When the tipping cradle comes down, it lands on two posts, and these also level it. Design the post; we need 30 a year.

Heights are from the floor. The post stands on a steel beam 60 mm wide whose top is at 450. The beam is an S355 tube, 100 mm high with a 6 mm wall. The cradle's landing face is at 788. It meets the head, 10 mm high, of an M16 x 50 screw with a 15 mm lock nut, which your post must hold and which must adjust 5 mm up or down. On one post a switch bracket, 36 mm wide and 6 mm thick, stands out level from the side at 740, welded on by its end.

Each post takes up to 20 kN downward. The cradle arrives on an arc, so allow a fifth of that sideways at the landing face. The hall is dusty and damp.

The side load decides the section. 4 kN acting 338 mm above the beam gives 1.35 kNm at the foot. A 35 mm square bar has a section modulus of 7,150 mm³, so it bends at 189 MPa, plus 16 MPa from the 20 kN. S355 carries that. The beam's 6 mm top wall carries it too: under a 35 mm square foot it yields at about 2.4 kNm, or at 115 kN straight down, so the two loads together use about three quarters of it. Square bar also gives the switch bracket a flat side and sits inside the 60 mm beam with room for a weld all round.

The bar is sawn 300 mm long, so its top is at 750. The screw then reaches 22 mm into it, and still 17 mm when raised by 5. Below the head there is 13 mm of travel before the lock nut is in the way.

The end is tapped M16 to 40 mm, with the drill running on below, so the screw never bottoms. The post is welded down, and painted slate on a cream frame.

CAD program (FreeCAD, mm):

```python
"""Stop post."""

import FreeCAD as App
import Part
from FreeCAD import Vector

BEAM = (100, 160, 8)
LIGHT_BEAM = (60, 100, 3)  # the rear beam; the one under the post is as high, but has a 6 mm wall
BEAM_Z = 430
BEAM_UNDER = BEAM_Z - BEAM[1] / 2
OUTRIGGER_TOP = BEAM_UNDER + LIGHT_BEAM[1]
STOP_BAR = 35
STOP_TOP = 750
STOP_TAP = 40


def lathe_view(profile):
    """The half section through (diameter, z), for revolving about z."""
    points = [Vector(diameter / 2, 0, z) for diameter, z in profile]
    return Part.Face(Part.makePolygon(points + points[:1]))


def make_stop_post():
    """Square bar whose top, z = 0, is tapped for the screw that levels the cradle."""
    length = STOP_TOP - OUTRIGGER_TOP
    post = Part.makeBox(STOP_BAR, STOP_BAR, length, Vector(-STOP_BAR / 2, -STOP_BAR / 2, -length))
    post = post.makeFillet(1, [e for e in post.Edges if e.BoundBox.ZLength > length / 2])
    hole = lathe_view([(0, 0), (16, 0), (16, -STOP_TAP), (14, -STOP_TAP), (14, -STOP_TAP - 6), (0, -STOP_TAP - 10.2)])
    return post.cut(hole.revolve(Vector(0, 0, 0), Vector(0, 0, 1), 360))


result = make_stop_post()
Part.show(result)
```
